We need a small guide that holds a sliding light shutter to the wall of a sample chamber, 3,000 a year.

The shutter is a 2 mm anodised aluminium vane that moves 16 mm up and down each time the lid is used. It has an upright slot 5.3 mm wide and 22 mm long, and the guide stands in that slot. The vane's foot, 4.2 mm wide, slides in a round cup on the chamber floor, about 5 mm in bore, and stays in it over the whole travel. Measured from the inner face of the chamber wall, the vane's near face lies 4.1 mm away. A foam light baffle on the same wall, 30 mm lower, is 3 mm thick and must not drag on the vane.

The wall is 2.5 mm ABS with one 3.4 mm hole for the guide. The vane must not come off, tilt noticeably or jam. The slot's lower end strikes the guide under a spring of less than 1 N. No grease, because lenses are close by.

The vane must slide freely while the guide itself is clamped hard, so I make a stepped sleeve round an M3 screw. The shoulder is 10 mm across and 4 mm long. It holds the vane off the wall, clear of the 3 mm baffle, and is wider than the 5.3 mm slot by more than 2 mm on each side.

The neck is 5 mm across, 0.3 mm less than the slot. It is 2.3 mm long for a 2 mm vane. A 7 mm washer closes its end, so the screw squeezes the neck and leaves the vane 0.3 mm of play. A bare screw would clamp the vane, and its thread would rub in the slot. One round neck cannot keep the vane from swinging; the cup round its foot does that.

The bore is 3.1 mm, which leaves a neck wall of 0.95 mm. Free-cutting brass suits this: the sleeve is drilled, turned and parted off in one chucking, and it runs dry against the anodised vane.

CAD program (build123d, mm):

```python
"""Shutter guide."""

from build123d import *

THICK = 2
SPACER_T, SPACER_NECK = 4, THICK + 0.3


def outline(*corners):
    """A face through corners (u, v) or (u, v, radius)."""
    with BuildSketch() as sketch:
        with BuildLine():
            Polyline([c[:2] for c in corners], close=True)
        make_face()
        for u, v, radius in (c for c in corners if len(c) == 3):
            fillet(sketch.vertices().sort_by_distance((u, v, 0))[0], radius)
    return sketch.sketch


def turned(*corners):
    """A solid of revolution through corners (r, z)."""
    with BuildPart() as part:
        with BuildSketch(Plane.XZ):
            add(outline(*corners))
        revolve(axis=Axis.Z)
    return part.part


SPACER_PROFILE = [(5, 0), (5, SPACER_T), (2.5, SPACER_T), (2.5, SPACER_T + SPACER_NECK)]

with BuildPart() as part:
    add(turned((0, 0), *SPACER_PROFILE, (0, SPACER_T + SPACER_NECK)))
    Hole(1.55)

result = part.part
```
